Four of these squeeze a transformer's yokes, front and rear, top and bottom. One design should fit all four; 4,000 a year. Sizes are for a lower one, from the core's centreline, its front face and the top of the support pads:

- Core: 266 mm wide, 127 mm deep, yoke from 24 to 112 mm up. Don't pierce it. M8 tie bolts wear 10 mm sleeves, which should also seat the core.
- Pads below, brackets above: M8 at ±240 mm, 18 mm out, 560 N each in a truck jolt.
- Lead cleat: M8 at ±87. Earth strap: M6 at ±197. Both are 18 mm out.
- Coils start 113 mm up. Leave about 30 mm below them for leads and spacers, which stand on this part.
- Upper ones carry welded lifting eyes, 70 mm wide and 56 high, at ±183 on the core side; 1,020 N each.
- Live terminals stand 43.5 mm out at pad level. Keep 12.7 mm away.

It has to press flat on the yoke, stand on pads and offer a ledge to the coil spacers, which makes it an unequal channel. I use 3 mm S235, laser cut, folded and painted, 512 mm long.

The web is 80 mm high, leaving 33 mm under the coils. Its flat part is 68 mm high, enough for a 56 mm eye. The pad flange is 30 mm wide: the live terminals allow 30.8. The other lip is 16 mm.

Five tie holes lie outside the core. Three are 19 mm up, so their sleeves touch the yoke's lower edge and carry it; two at ±138 mm touch the core's ends. A jolt bends the pad flange hardest: 560 N x 15 mm on a 50 mm strip gives 112 MPa. The web (3,200 mm³) sees under 60 MPa from a sling pull 183 mm out.

All holes are mirrored about the middle, so one piece fits every corner. Ten further holes measure 5 to 24 mm.

The part in build123d (millimetres):

```python
"""Core clamp."""

from build123d import *

BOTH = (-1, 1)
M6_CLEAR = 6.6
M8_CLEAR = 9
PLATE = 3
PAD_X = 240
CLAMP_L, CLAMP_H, CLAMP_FLANGE, CLAMP_LIP, FLANGE_HOLE = 512, 80, 30, 16, 18
TIES = [(-138, 59), (-122, 19), (0, 19), (122, 19), (138, 59)]  # x, height over the wide flange
SPARE_HOLES = [(24, 19, 5), (61, 22, 10), (98, 19, 5), (158, 48, 10), (238, 26, 24)]  # x, height, d
STRAP_X = -197
CLEAT_BOLT_X = 87


def bent(middle_line, thickness, radius=None):
    """The section of a bent sheet."""
    with BuildSketch(mode=Mode.PRIVATE) as section:
        with BuildLine():
            FilletPolyline(*middle_line, radius=(radius or thickness) + thickness / 2)
        trace(line_width=thickness)
    return section.sketch


y, low, high = -PLATE / 2, PLATE / 2, CLAMP_H - PLATE / 2
with BuildPart() as clamp:
    with BuildSketch(Plane.YZ):
        add(bent([(-CLAMP_FLANGE, low), (y, low), (y, high), (-CLAMP_LIP, high)], PLATE))
    extrude(amount=CLAMP_L / 2, both=True)
    with BuildSketch(Plane.XZ):
        with Locations(TIES):
            Circle(M8_CLEAR / 2)
        for x, z, d in SPARE_HOLES:
            with Locations((-x, z), (x, z)):
                Circle(d / 2)
    extrude(amount=PLATE, mode=Mode.SUBTRACT)
    with Locations([(s * x, -FLANGE_HOLE, 0) for s in BOTH for x in (PAD_X, CLEAT_BOLT_X)]):
        Hole(M8_CLEAR / 2, PLATE)
    with Locations([(s * STRAP_X, -FLANGE_HOLE, low) for s in BOTH]):
        Hole(M6_CLEAR / 2, PLATE)

result = clamp.part
```
